Wanted: the housing for the upright swivel of a drive module. The datum is the shoulder on the spindle; heights are upward from it.

- Two 6008 bearings (40 × 68 × 15) on the spindle, from 0 to 15 and from 19 to 34 mm.
- A 10 mm carrier plate above, its underside at 9 mm, with an 84.3 mm bore and four 6.6 mm holes on a 100 mm circle. Screws come from above.
- Below 0 the module tilts and turns, so nothing may hang down there. A stop finger turns at 38 mm.
- Springs leave a 90 mm radius free.
- Tyres can pull 330 N at the floor, 162 mm below the datum, in any direction. The swivel turns slowly, within ±90°.
- Yearly need: 300.

The pull acts 179 mm below the middle of the bearings, so it tilts the spindle with 330 × 0.179 = 59 N m. Over 19 mm between bearing centres that is 3.1 kN on each, or 3.3 kN on the lower one with its share of the pull itself, and the two seats must be truly in line. A turned part with ground seats gives that.

Each outer ring is pressed into a 67.98 mm seat against a 4 mm rib, bored to 62 mm, which matches the gap between the bearings. C45 expands with the rings, so the press fit holds.

The body is 83.9 mm outside, leaving an 8 mm wall, and it centres in the carrier's bore. A 9 mm flange, 112 mm across, lies under the carrier, so upward load from the wheels presses the two together. Four M6 threads go through the flange. When the pull lines up with two of them, the outer one takes 59 / (2 × 0.05) = 590 N. The underside is flush with the lower bearing.

CAD program (build123d, mm):

```python
"""Swivel housing."""

import math
from build123d import *

PRESS = 0.02
SWIVEL_Z = 162
SWIVEL_BEARING = (40, 68, 15)
HOUSING_D, HOUSING_FLANGE, HOUSING_PCD, HOUSING_SEAT = 84, 112, 100, SWIVEL_BEARING[1] - PRESS
HOUSING_FLANGE_T = 9
HOUSING_OUTSIDE = [(HOUSING_FLANGE - 1, 0), (HOUSING_FLANGE, 0.5), (HOUSING_FLANGE, HOUSING_FLANGE_T), (HOUSING_D - 0.1, HOUSING_FLANGE_T), (HOUSING_D - 0.1, 33), (HOUSING_D - 2, 34)]
HOUSING_INSIDE = [(69, 0), (HOUSING_SEAT, 0.5), (HOUSING_SEAT, 15), (62, 15), (62, 19), (HOUSING_SEAT, 19), (HOUSING_SEAT, 33.5), (69, 34)]
CARRIER_Z = SWIVEL_Z + HOUSING_FLANGE_T
HIGH = (Align.CENTER, Align.CENTER, Align.MAX)
UP = (0, 0, 1)


def facing(x, y, z, way=UP):
    """A place whose z axis points along way."""
    return Plane((x, y, z), z_dir=way).location


def circle(pcd, count, start=0):
    return [(pcd / 2 * math.cos(a), pcd / 2 * math.sin(a)) for a in (math.radians(start + 360 * k / count) for k in range(count))]


def level(points, z, way=UP):
    return [facing(x, y, z, way) for x, y in points]


def turned(outside, inside=()):
    """Half section of a round piece from its (diameter, z) rows."""
    inside = inside or [(0, outside[0][1]), (0, outside[-1][1])]
    with BuildSketch(Plane.XZ) as section:
        Polygon(*[(d / 2, z) for d, z in [*outside, *inside[::-1]]], align=None)
    return section.sketch


def holes(places, d, depth):
    """Holes that start at the places and run against their z axes."""
    with Locations(*places):
        Cylinder(d / 2, depth, align=HIGH, mode=Mode.SUBTRACT)


HOUSING_SCREWS = circle(HOUSING_PCD, 4, 45)

with BuildPart() as part:
    revolve(turned(HOUSING_OUTSIDE, HOUSING_INSIDE), Axis.Z)
    holes(level(HOUSING_SCREWS, CARRIER_Z - SWIVEL_Z), 6, CARRIER_Z - SWIVEL_Z)

result = part.part
```
